We need the piece that carries one end of the main electronics housing between the vehicle's side plates and props the deck above. Heights are from the vehicle's sole, widths from its centreline.

- Housing: 126 diameter, axis at 232. It must leave downward. A 131 rib on it stands 6.5 to one side of your mid-plane.
- Side plates: inner faces at ±182.3, M6 screws on your mid-plane at 146 and 180. The skid needs the room below 135.
- Keeper strap from below: joint face at 199, M6 screws at ±77, ears out to ±86.
- Two M5 deck struts, upright at ±105: lower ends at 226, upper nuts seated at 251.
- Deck underside: 372.

Set-down shock brings 60 N from the housing and 75 N down each strut. It lives in sea water. 200 a year.

The housing must drop out, so I make an arch: a 126 bore above the axis, and legs that open slightly to 128 below it. I rout it from 12.7 mm HDPE sheet, which neither corrodes nor weighs anything in the sea, and which fits beside the rib with 0.15 to spare. Stock sheet can run 0.4 thick, and half of that, 0.2, would foul the rib, so I gauge the sheet and use none over 12.9.

Screws into the edge would strip HDPE threads, so every M6 runs in a plain hole to a barrel nut 15 behind the face. The keeper seat is at 200, 1 clear of the keeper, so the screws pull the strap on the tube. A 26 × 20 window under each strut seat gives room for the lock nut and its spanner.

The foot bends most at its two barrel holes: (75 × 62 + 30 × 90) / 3,900 = 1.9 MPa, far below HDPE's yield. The arch is 11 thick over the tube. Inside corners at the windows are 5.5, for a 9.5 mm cutter.

The model, in build123d:

```python
"""Saddle, drawn lying flat: X is the width from the centreline, Y the height from the sole, Z runs through the sheet."""

from math import acos, sin, tan
from build123d import *

X, Y, Z = Vector(1, 0, 0), Vector(0, 1, 0), Vector(0, 0, 1)
SIDES = (1, -1)  # starboard, port
CLEAR = {3: 3.4, 4: 4.5, 5: 5.5, 6: 6.6, 8: 8.2, 11.11: 11.3}
SHEET = 12.7
HALF_WIDTH = 195
FOOT_Z = 135
INNER = HALF_WIDTH - SHEET
RAIL_Z = 146
SLOT_Z = 180
BARREL_IN, BARREL_HOLE = 15, 10.1  # barrel nuts behind each edge joint
STRUT_LOW_X = 105
SKID_SADDLE_Y = (-93, -218)
HOUSING_D = 126  # a wall of 3 bears 63 MPa at 30 bar, and buckles at about 80 bar
HOUSINGS = [(0, 232), (sum(SKID_SADDLE_Y) / 2, 82)]  # place along the vehicle, height of the axis: electronics housing, survey bottle
CLAMP_EAR = 19
CLAMP_GAP = 1
CLAMP_R = HOUSING_D / 2 + 11
KEEPER_DROP, KEEPER_SCREW_X, KEEPER_ROOM = 33, 77, 92
SADDLE_FOOT_X, SADDLE_FOOT_TOP = 152, 191


def at(origin, z=Z, x=None):
    return Plane(origin, x_dir=x, z_dir=z).location


def flipped(points):
    return [(-p[0], *p[1:]) for p in reversed(points)]


def both(half):
    return half + flipped(half)


def outline(corners, plane=Plane.XY):
    """A face through corners (x, y) or (x, y, radius)."""
    legs = []
    for before, here, after in zip(corners[-1:] + corners, corners, corners[1:] + corners[:1]):
        p = Vector(*here[:2])
        if len(here) == 2:
            legs.append((p,))
            continue
        u, v = (Vector(*before[:2]) - p).normalized(), (Vector(*after[:2]) - p).normalized()
        half = acos(u.dot(v)) / 2
        legs.append((p + u * (here[2] / tan(half)), p + (u + v).normalized() * (here[2] / sin(half) - here[2]), p + v * (here[2] / tan(half))))
    with BuildSketch(plane) as sketch:
        with BuildLine():
            for leg, following in zip(legs, legs[1:] + legs[:1]):
                if len(leg) == 3:
                    ThreePointArc(*leg)
                Line(leg[-1], following[0])
        make_face()
    return sketch.sketch


def turned(outside, inside=None):
    """Half section from outlines of (diameter, z); a third number is the radius of the arc that leads to the point."""
    points = outside + (inside[::-1] if inside else [(0, z) for d, z, *_ in (outside[-1], outside[0]) if d])
    with BuildSketch(Plane.XZ) as sketch:
        with BuildLine():
            for a, b in zip(points, points[1:] + points[:1]):
                if len(b) == 3:
                    RadiusArc((a[0] / 2, a[1]), (b[0] / 2, b[1]), b[2])
                else:
                    Line((a[0] / 2, a[1]), (b[0] / 2, b[1]))
        make_face()
    return sketch.sketch


def hole(start, along, d, depth, **more):
    """A drilled hole; depth is that of its full diameter."""
    return {"at": list(Vector(start)), "along": list(Vector(along)), "d": d, "depth": depth, **more}


def drill(holes):
    for h in holes:
        d, point = h.get("ream", h["d"]), 0 if h.get("angle") == 180 else 0.3 * h["d"]
        mouth = [(d, 0)]
        if "tap" in h:
            mouth = [(h["tap"], 0), (h["tap"], h["tap_depth"]), (d, h["tap_depth"])]
        if "countersink" in h:
            mouth = [(h["countersink"], 0), (d, (h["countersink"] - d) / 2)]
        section = turned(mouth + [(d, h["depth"]), (0, h["depth"] + point)])
        revolve(at(Vector(h["at"]), Vector(h["along"])) * section, Axis(Vector(h["at"]), Vector(h["along"])), mode=Mode.SUBTRACT)


def pierce(d, places):
    with Locations(*[tuple(p)[:2] for p in places]):
        Hole(d / 2)


def pane(x, y, w, h, r, z=0):
    return outline([(x + i * w / 2, y + j * h / 2, *([r] if r else [])) for i, j in ((-1, -1), (1, -1), (1, 1), (-1, 1))], Plane.XY.offset(z))


def saddle_holes(half_width, heights, clamp_x, clamp_z, along):
    return [*[hole((s * half_width, z, SHEET / 2), X * -s, CLEAR[6], 27) for s in SIDES for z in heights],
            *[hole((s * clamp_x, clamp_z, SHEET / 2), along, CLEAR[6], 30) for s in SIDES]]


KEEPER_SEAT = HOUSINGS[0][1] - KEEPER_DROP + CLAMP_GAP
STRUT_SEAT = HOUSINGS[0][1] + CLAMP_EAR
SADDLE_HOLES = saddle_holes(INNER, (RAIL_Z, SLOT_Z), KEEPER_SCREW_X, KEEPER_SEAT, Y)
STRUT_HOLES = [hole((s * STRUT_LOW_X, STRUT_SEAT, SHEET / 2), -Y, CLEAR[5], 22) for s in SIDES]


def edge_joints(holes):
    pierce(BARREL_HOLE, [Vector(h["at"]) + Vector(h["along"]) * BARREL_IN for h in holes])
    drill(holes)


axis_z = HOUSINGS[0][1]
with BuildPart() as saddle:
    with BuildSketch() as face:
        with Locations((0, axis_z)):
            Circle(CLAMP_R)
        split(bisect_by=Plane((0, axis_z, 0), z_dir=Y))
        add(outline(both([(HOUSING_D / 2 - 1, axis_z + 2), (HOUSING_D / 2, axis_z), (HOUSING_D / 2 + 1, KEEPER_SEAT, 2), (KEEPER_ROOM, KEEPER_SEAT, 5.5),
                          (KEEPER_ROOM, KEEPER_SEAT - 14, 8), (SADDLE_FOOT_X, FOOT_Z, 8), (INNER, FOOT_Z), (INNER, SADDLE_FOOT_TOP),
                          (SADDLE_FOOT_X - 12, SADDLE_FOOT_TOP, 16), (STRUT_LOW_X + 20, STRUT_SEAT, 8)])))
        with Locations((0, axis_z)):
            Circle(HOUSING_D / 2, mode=Mode.SUBTRACT)
        fillet([v for v in face.vertices() if abs(v.Y - STRUT_SEAT) < 0.01 and HOUSING_D / 2 < abs(v.X) < CLAMP_R], 8)
    extrude(amount=SHEET)
    for s in SIDES:  # for the strut's lock nut and its spanner
        extrude(pane(s * STRUT_LOW_X, axis_z + CLAMP_GAP - 10, 26, 20, 5.5), SHEET, mode=Mode.SUBTRACT)
    edge_joints(SADDLE_HOLES)
    drill(STRUT_HOLES)

result = saddle.part
```
